- The wall of a grease-packed gearbox that turns a launcher. It stands between a base plate and a lid, which hold the bearings.
- Datum: the output shaft's axis, on the base's upper face.
- Lid: underside at 70 mm; its bearings float 1.3 mm each way.
- Gears, from 1 to 67 mm up, by outside radius: 136 at the datum; 108 at x = −168; 30 at x = −168, y = ±132.
- Two hinge screws with 36 mm heads stand on the base at y = ±235, and must not clamp this part.
- A 45 mm spring pushes with 3.9 kN toward +x at x = −40, y = −253. Its axis lies level with the datum, so half of it bears here.
- The lid's bearings push sideways with up to 15 kN.
- 30 a year.

At 30 a year a casting would need a pattern, and a welded ring would distort. I flame-cut the wall from 70 mm S355 plate, which must be ordered to EN 10029 class D, ±1.3 mm. Its rolled faces can stay as they are, because the lid's bearings float by as much as that tolerance. Plate to the usual class A can come thicker than they allow.

The room is overlapping circles of 140, 112 and twice 38 mm radius. They clear the large wheels by 4 mm and the motor pinions by 8, so little grease is needed. The wall is at least 26 mm thick, enough for seven 9 mm holes for the lid's M8 screws.

Two 12 mm holes take spring pins that run through base, wall and lid. They share the 15 kN at about 100 MPa, so the screws only have to clamp.

Ears 80 mm wide reach out to y = ±280 and give the upper half of the spring its face. Holes of 42 mm let the hinge screws' heads pass and bear on the base alone.

CAD program (build123d, mm):

```python
"""Traverse case. The wall round the gears, between base and lid."""

from build123d import *

SECOND_STAGE = (4, 66, 18)
FIRST_STAGE = (3, 70, 18)
CASE = 100
CASE_FLOOR = 30
CASE_EAR = 235
EAR_FACE = 42
METRIC = {4: (0.7, 4.5, 7, 2.8, 3.2), 8: (1.25, 9, 13, 5.3, 6.8), 10: (1.5, 11, 16, 6.4, 8.4), 12: (1.75, 13.5, 18, 7.5, 10.8),
          16: (2, 17.5, 24, 10, 14.8), 20: (2.5, 22, 30, 12.5, 18), 24: (3, 26, 36, 15, 21.5)}


def grid(xs, ys):
    return [(x, y) for x in xs for y in ys]


def pair(offset):
    return -offset, offset


def spots(points, z=0):
    return [Pos(x, y, z) for x, y in points]


def pitch_radius(stage, which):
    return stage[0] * stage[which] / 2


LAYSHAFT = (-pitch_radius(SECOND_STAGE, 1) - pitch_radius(SECOND_STAGE, 2), 0)
MOTORS = [(LAYSHAFT[0], y) for y in pair(pitch_radius(FIRST_STAGE, 1) + pitch_radius(FIRST_STAGE, 2))]
LID_SCREWS = [*grid([125], pair(92)), *grid([-50], pair(165)), *grid([-255], pair(110)), (-294, 0)]
CASE_PINS, CASE_DOWELS = grid([0], pair(CASE_EAR)), [(157, 0), (-85, 160)]
CASE_ROOMS = [((0, 0), pitch_radius(SECOND_STAGE, 1) + 8), (LAYSHAFT, pitch_radius(FIRST_STAGE, 1) + 7), *[(centre, 38) for centre in MOTORS]]
SPRING_SEAT_X = -40


def drill(diameter, points, z=0, depth=None):
    with Locations(*spots(points, z)):
        Hole(diameter / 2, depth)


def clear(thread, points):
    drill(METRIC[thread][1], points)


def case_outline(ears):
    with BuildSketch(mode=Mode.PRIVATE) as outline:
        Polygon(*[(x, y * s) for s in (1, -1) for x, y in [(175, 50), (70, 175), (-105, 190), (-130, 215), (-225, 215), (-310, 70)][::s]], align=None)
        fillet(outline.vertices(), 40)
        if ears:
            RectangleRounded(-2 * SPRING_SEAT_X, 2 * CASE_EAR + 90, 10)
    return outline.sketch


with BuildPart() as case:
    with BuildSketch():
        add(case_outline(ears=True))
        for centre, radius in CASE_ROOMS:
            with Locations(centre):
                Circle(radius, mode=Mode.SUBTRACT)
    extrude(amount=CASE - CASE_FLOOR)
    drill(EAR_FACE, CASE_PINS)  # the pins' heads pass through, and bear on the base alone
    drill(12, CASE_DOWELS)
    clear(8, LID_SCREWS)

result = case.part
```
